A light cover over a boat's jet drive is one bent sheet of 6 mm aluminium 5052: a level shelf, and a flange that lies on the raked transom. Something must brace the shelf from below at two places, 240 mm either side of the middle. Take the line where the shelf's underside would meet the flange's aft face as datum. The shelf reaches 383 mm aft of it and narrows from 860 mm wide at the flange to 640 mm at its aft edge, and the flange runs 169 mm down, leaning 15 degrees forward as it falls. The bend between them has a 9 mm inside radius. The shelf bears 250 N at its aft edge, over salt spray. Two a boat, 12 a year.

Strength is not the difficulty here. Alone, the shelf would see under 20 MPa at the fold, but it would sag over 4 mm at its edge and shake in a seaway. A thin web under it cures that.

I cut it on the laser from the same 6 mm 5052 sheet, so it welds to the cover without a change of alloy. It is a long triangle: 159 mm deep against the flange, and 363 mm along the shelf, which leaves the last 20 mm of the shelf free. Even if one gusset took everything, 250 x 383 over 6 x 145² / 6 is only 5 MPa at the flange, where the cut corner leaves 145 mm of the depth. The worst is near the nose, 35 mm from the load, where the web is 25 mm deep: 250 x 35 over 6 x 25² / 6 is 14 MPa, still little for 5052.

The points are blunted. The nose is 20 mm high and the heel about 24 mm wide, so there is metal to weld at both ends. The inner corner is cut off by 14 mm each way, which clears the 9 mm bend.

CAD program (build123d, mm):

```python
"""Gusset under the cover, which is called platform here.

x runs across the boat from the middle of the gusset's thickness, y aft and z up, from an origin on the boat.
The datum, where the shelf's underside would meet the flange's aft face, lies at y = 8767.45, z = 1209.
"""

import math
from build123d import *

STERN, TRANSOM_RAKE = 8795, 15
BULWARK_LOW = 1335
PLATFORM_END = 9150
PLATFORM_TOP = 1215
PLATFORM_T = 6
PLATFORM_FOOT = 1040


def tan(degrees):
    return math.tan(math.radians(degrees))


def unit(degrees):
    return math.cos(math.radians(degrees)), math.sin(math.radians(degrees))


def outline(points, radii=None):
    """A closed sketch through the points, with a radius (or 0) at each."""
    with BuildSketch() as shape:
        with BuildLine():
            Polyline(*points, close=True)
        make_face()
        for point, radius in zip(points, radii or ()):
            if radius:
                fillet(shape.vertices().sort_by_distance(point)[0], radius)
    return shape.sketch


def transom_y(z):
    return STERN - (BULWARK_LOW - z) * tan(TRANSOM_RAKE)


under, shift = PLATFORM_TOP - PLATFORM_T, PLATFORM_T / unit(TRANSOM_RAKE)[0]
heel, snipe = PLATFORM_FOOT + 10, under - 14
view = outline([(transom_y(heel) + shift, heel), (transom_y(heel) + 30, heel), (PLATFORM_END - 20, under - 20), (PLATFORM_END - 20, under),
                (transom_y(under) + shift + 14, under), (transom_y(snipe) + shift, snipe)])
with BuildPart() as gusset:
    with BuildSketch(Plane.YZ):
        add(view)
    extrude(amount=PLATFORM_T / 2, both=True)

result = gusset.part
```
